- Behind a window in the drive pedestal of a test head hinge, it keeps hands off the gears but leaves a view of the reducer's seal.
- Datum: the pedestal panel's outer face (x 0, inward positive), the window's vertical middle (y 0) and the top of a cross tie (z 0), in mm.
- Window: 196 wide, z 20 to 222. The panel is 1.5 thick.
- Posts: one ends at y −128.5, the other starts at y 98.5.
- Cross tie: x 4 to 44, with M5 threads at x 24, y −80 and 76. The next tie's underside is at z 260.
- View: through a bought-in disc of dark acrylic, 140 diameter × 3, centred at y 22, z 130, with four screw holes on a 122 circle at 45°.
- 60 a year.

The guard is a shallow box behind the window, bent from 1.5 mm DC01. Its back stands 14 mm behind the panel's outer face, so the acrylic disc fits in the recess on the window side. A 104 mm hole gives the view, and pressed-in M4 nuts hold the disc.

Side returns run toward the panel and stop 1.5 mm short of it. The box spans y −105 to 97. At the rear that is 1 mm less than the window, but the post starts 1.5 mm further on, which leaves a slit too narrow for a finger. It is 258 mm high and ends 2 mm under the next tie.

A foot bent the other way lies on the cross tie, where two M5 screws go in from above. It is powder coated black.

The part in build123d (millimetres):

```python
"""Window guard. With its pane, it shuts the window off from the gears.

x and y are the brief's; z counts from the floor, so that the top of the cross tie lies at 480.
"""

import math
from collections import namedtuple
from build123d import *

RIGHT = (1, 0, 0)
UP = (0, 0, 1)
PITCH = {3: 0.5, 4: 0.7, 5: 0.8, 6: 1, 8: 1.25, 10: 1.5, 12: 1.75, 16: 2, 20: 2.5}  # ISO 261 coarse
TAP_DRILL = {3: 2.5, 4: 3.3, 5: 4.2, 6: 5, 8: 6.8, 10: 8.5, 12: 10.2, 16: 14, 20: 17.5}
CLEAR = {3: 3.4, 4: 4.5, 5: 6, 6: 6.6, 8: 9, 10: 11, 12: 13.5, 16: 19}
CLINCH = {3: (4.2, 6.3, 1.5), 4: (5.4, 7.9, 2)}  # self-clinching nuts: hole, body, height
CLINCH_HOLE = CLINCH[4][0]
Bar = namedtuple("Bar", "axis w h wall length")  # sawn stock; wall 0 is solid
Bore = namedtuple("Bore", "at way d depth kind through head pitch")
Via = namedtuple("Via", "u v")  # a point that an outline's arc passes through


def bores(points, way, d, depth, kind="drill", through=True, head=None, pitch=None):
    """Holes from these points along way. kind: cut (by the laser), drill, tap or ream. head: a counterbore (d, depth) or countersink (d, None)."""
    return [Bore(tuple(p), way, d, depth, kind, through, head, pitch or (PITCH[d] if kind == "tap" else None)) for p in points]


def polar(radius, angle):
    return radius * math.cos(math.radians(angle)), radius * math.sin(math.radians(angle))


GAP_X = 550  # the pedestals' inner faces, either side of the middle
SKIN, SEAM = 1.5, 1  # cover sheet (also its bend radius) and the gap between covers
POST_X = GAP_X + SKIN
FRONT_Y = -170
WALL = 5
END_CAP_T = 3
FLOOR_Z, FLOOR_T = 70, 12
DECK_Z = FLOOR_Z + FLOOR_T
SEAM_X = 621
RAIL_X = -POST_X + END_CAP_T
RAIL = Bar("X", 50, 40, WALL, SEAM_X - RAIL_X)
PAD = Bar("Z", 130, RAIL.w, 0, 202)
PAD_Z = DECK_Z + RAIL.h
BASE_TOP = PAD_Z + PAD.length + RAIL.h
REST_TIE_Z = 905
DRIVE_BACK = 140
DRIVE_POST_TOP = 1030
FRONT_POST = Bar("Z", 90, 40, WALL, DRIVE_POST_TOP - BASE_TOP)
REAR_POST = Bar("Z", 90, 40, WALL, DRIVE_POST_TOP - DECK_Z)
DRIVE_POST_YS = (FRONT_Y + SKIN + FRONT_POST.h / 2, DRIVE_BACK - SKIN - REAR_POST.h / 2)
END_TIE = Bar("Y", 40, 40, WALL, DRIVE_POST_YS[1] - DRIVE_POST_YS[0] - FRONT_POST.h)
END_TIE_X, END_TIE_ZS = 574, (460, 760, REST_TIE_Z)
GUARD_Z = END_TIE_ZS[0] + END_TIE.w / 2
GUARD_SCREWS = [(END_TIE_X, -80), (END_TIE_X, 76)]  # of the window guard
WINDOW_GUARD = (14, (-105, 97), 258)  # its depth, its sides and its height
PANE_D = 140
PANE_HOLE = 104
PANE_YZ = (22, 610)
PANE_SCREWS = [polar((PANE_D + PANE_HOLE) / 4, 45 + 90 * k) for k in range(4)]


def outline(plane, points):
    """A closed sketch through (u, v), (u, v, corner radius) and Via points."""
    path, n = [], len(points)
    for k, p in enumerate(points):
        if isinstance(p, Via) or len(p) == 2:
            path.append(p)
            continue
        corner = Vector(p[:2])
        a, b = ((Vector(tuple(q[:2])) - corner).normalized() for q in (points[k - 1], points[(k + 1) % n]))
        half = math.acos(a.dot(b)) / 2
        tangent, rise = p[2] / math.tan(half), p[2] / math.sin(half) - p[2]
        first, crown, last = corner + a * tangent, corner + (a + b).normalized() * rise, corner + b * tangent
        path += [(first.X, first.Y), Via(crown.X, crown.Y), (last.X, last.Y)]
    with BuildSketch(plane) as sketch:
        with BuildLine():
            for k, p in enumerate(path):
                q = path[(k + 1) % len(path)]
                if isinstance(q, Via):
                    ThreePointArc(p, tuple(q), path[(k + 2) % len(path)])
                elif not isinstance(p, Via) and math.dist(p, q) > 1e-6:
                    Line(p, q)
        make_face()
    return sketch.sketch


def bent(plane, points, t=SKIN):
    """The section of bent sheet: one face runs through the points, the metal lies to their left. A third number is an inside radius."""
    near, far = [], []
    for k, p in enumerate(points):
        here = Vector(p[:2])
        ways = [(Vector(b[:2]) - Vector(a[:2])).normalized()
                for a, b in ((points[max(k - 1, 0)], p), (p, points[min(k + 1, len(points) - 1)])) if a is not b]
        lefts = [Vector(-w.Y, w.X) for w in ways]
        there = here + (lefts[0] + lefts[-1]) * (t / (1 + lefts[0].dot(lefts[-1])))
        r = p[2] if len(p) > 2 else t
        radii = [(), ()] if len(ways) == 1 else [(r + t,), (r,)] if ways[0].cross(ways[1]).Z > 0 else [(r,), (r + t,)]
        near.append((here.X, here.Y, *radii[0]))
        far.append((there.X, there.Y, *radii[1]))
    return outline(plane, near + far[::-1])


def front(y):
    """The sketch plane (x, z) at this y."""
    return Plane.XZ.offset(-y)


def level(z):
    return Plane.XY.offset(z)


def core_of(hole):
    """A tapped or reamed hole's drill, and how deep its full diameter goes."""
    if hole.kind == "tap":
        core = TAP_DRILL[hole.d] if hole.pitch == PITCH[hole.d] else hole.d - hole.pitch
        return core, hole.depth + (0 if hole.through else 3 * hole.pitch)
    return round(hole.d - 0.2, 1) if hole.kind == "ream" else hole.d, hole.depth


def cut_holes(holes):
    """Cuts a table of holes from the part that is being built. Blind tapped holes end in the drill's point."""
    tools = []
    for hole in holes:
        r, over = hole.d / 2, 2 if hole.depth > 4 * SKIN else 0.5
        section = [(r, -0.5), (r, hole.depth + over * (hole.through and hole.kind == "tap"))]
        if hole.head:
            head_r, sunk = hole.head[0] / 2, hole.head[1]
            section = [(head_r, -0.5), (head_r, sunk or 0), (r, sunk or head_r - r), section[1]]
        tip = section[-1][1]
        if hole.kind == "tap" and not hole.through:
            core, depth = core_of(hole)
            section += [(core / 2, hole.depth), (core / 2, depth)]
            tip = depth + core / 2 / math.tan(math.radians(59))
        face = Face(Wire.make_polygon([(u, 0, v) for u, v in [(0, -0.5), *section, (0, tip)]]))
        tools.append(Plane(hole.at, z_dir=hole.way).location * Solid.revolve(face, 360, Axis.Z))
    if tools:
        add(tools, mode=Mode.SUBTRACT)


def fold(plane, points, width, t=SKIN):
    """Extrudes a bent section: toward +y from a front plane, +z from a level one."""
    extrude(bent(plane, points, t), width, dir=tuple(abs(v) for v in plane.z_dir))


def screw_holes(points, way, d=CLEAR[5]):
    return bores(points, way, d, SKIN, "cut")


BEND = 2 * SKIN  # from a flange's outer face to where its bend begins


def drive_x(spots):
    return [(x - GAP_X, v) for x, v in spots]


def on_pane(x):
    return [(x, PANE_YZ[0] + y, PANE_YZ[1] + z) for y, z in PANE_SCREWS]


depth, (fore, aft), height = WINDOW_GUARD
back, toe = depth + SKIN, END_TIE_X + 10 - GAP_X
with BuildPart() as piece:
    fold(level(GUARD_Z + BEND + SEAM), [(BEND, fore), (back, fore), (back, aft), (BEND, aft)], height - BEND - SEAM)
    fold(front(fore + BEND + SEAM), [(depth, GUARD_Z + BEND + 5), (depth, GUARD_Z), (toe, GUARD_Z)], aft - fore - 2 * (BEND + SEAM))
    cut_holes(screw_holes([(depth, *PANE_YZ)], RIGHT, PANE_HOLE) + screw_holes(on_pane(depth), RIGHT, CLINCH_HOLE))
    cut_holes(screw_holes([(x, y, GUARD_Z) for x, y in drive_x(GUARD_SCREWS)], UP))

result = piece.part
```
